The free end of a ball screw in an electric cylinder needs steadying inside the hollow steel rod that it drives. Its 16 mm thread ends in a shoulder; beyond that is a 10 mm tip, 9 mm long, with a 1.1 mm circlip groove starting 6 mm from the shoulder. The rod's bore is 25 mm. The screw turns at up to 3,000 rpm while the rod slides 150 mm at 250 mm/s. With the leg leaning up to about 15°, the side load is only a share of the screw's 0.4 kg. The part must also keep the ball nut, bore 16.2 mm, from running off the end. It works in light grease; 450 are needed each year.

The load is about a newton, but the rim runs at π × 24.6 mm × 50/s = 3.9 m/s if it turns with the screw. That calls for a material that slides on steel with little grease and does not score the bore. Acetal does, and a plain ring turns quickly from bar.

The outside is 24.6 mm, so it has 0.2 mm all round in the rod. That is close enough to stop the screw whipping and loose enough that the guide never takes over the job of the rod's own bearings. The bore of 10.1 mm leaves it free to turn on the tip.

At 6 mm long it fills the space between shoulder and circlip. The ring is far wider than the nut's bore, so the nut cannot pass it. Both outer edges have a 0.5 mm chamfer to find the rod's bore at assembly.

The part in FreeCAD (millimetres):

```python
"""Screw guide."""

import FreeCAD as App
import Part
from FreeCAD import Vector

LEAD_IN = 0.5
TIP_GUIDE = (24.6, 10.1, 6)


def rims(part, *rims_at):
    """The round edges about Z that have these (diameter, z)."""
    return [e for e in part.Edges if isinstance(e.Curve, Part.Circle) for d, z in rims_at
            if abs(2 * e.Curve.Radius - d) < 0.005 and (e.Curve.Center - Vector(0, 0, z)).Length < 0.005]


def plain_ring(outside, bore, height):
    """A ring with a lead-in at both ends of its outside."""
    ring = Part.makeCylinder(outside / 2, height)
    ring = ring.cut(Part.makeCylinder(bore / 2, height + 2, Vector(0, 0, -1)))
    return ring.makeChamfer(LEAD_IN, rims(ring, (outside, 0), (outside, height)))


result = plain_ring(*TIP_GUIDE)
Part.show(result)
```
